Design the upright binding for the side edge of a loose ball-stopping net in our table tennis robot. Dimensions lie in the net's plane: sideways from the middle, and up from the edge line, which lies 11 mm above the net's actual lower edge.

Three hook-and-loop tabs, 20 mm wide, close round the binding and tie it to the side net. They sit at 739 mm out and 115 up, 728 out and 232 up, and 721 out and 340 up. Each has 29 mm of room inside, and must also take in a twine of the side net. At the bottom a 22 mm tape crosses, centred on the edge line at 751 mm out. At the top another 22 mm tape crosses, with its lower border 419 mm up at 723 mm out. The net is nylon, 44 mm mesh. Balls hit it constantly, and the tabs get opened by hand. We need 6,000 a year, one shape for both sides.

The tabs pull on single points, and the tape spreads that pull over the net's edge. It is nylon cloth, 1.5 mm thick, cut on a steel-rule die.

Its middle line runs straight from tab to tab, so it lies the same way in each tab. From the lower tape at 751 mm it leans in to 721 mm at the top tab, then turns out slightly to 723 mm.

The width is 22 mm, which leaves 7 mm inside a tab for the side net's twine. The tape starts 11 mm below the edge line, so it crosses the whole lower tape and can be stitched through it. It ends at 438 mm, 19 mm past the upper tape's lower border, so it can be stitched through that tape too. An end at 420 mm would overlap it by only about 1 mm, which is too little to stitch through. Both ends are cut level, the lower one in line with the tape that it meets.

The part in CadQuery (millimetres):

```python
"""Side trap tape."""

import cadquery as cq

TAPE = 22
TAPE_THICK = 1.5
TRAP_TABS = [(739, 115), (728, 232), (721, 340)]  # x, and height along the net
TRAP_SIDE = [(751, -TAPE / 2), *TRAP_TABS, (723, 438)]  # the top end overlaps the upper tape by 19, for the seam


def band(middle):
    """A tape that follows a line of points up Y."""
    dx = TAPE / 2
    return [*[(x - dx, y) for x, y in middle], *[(x + dx, y) for x, y in reversed(middle)]]


result = cq.Workplane("XY").polyline(band(TRAP_SIDE)).close().extrude(TAPE_THICK / 2, both=True)
```
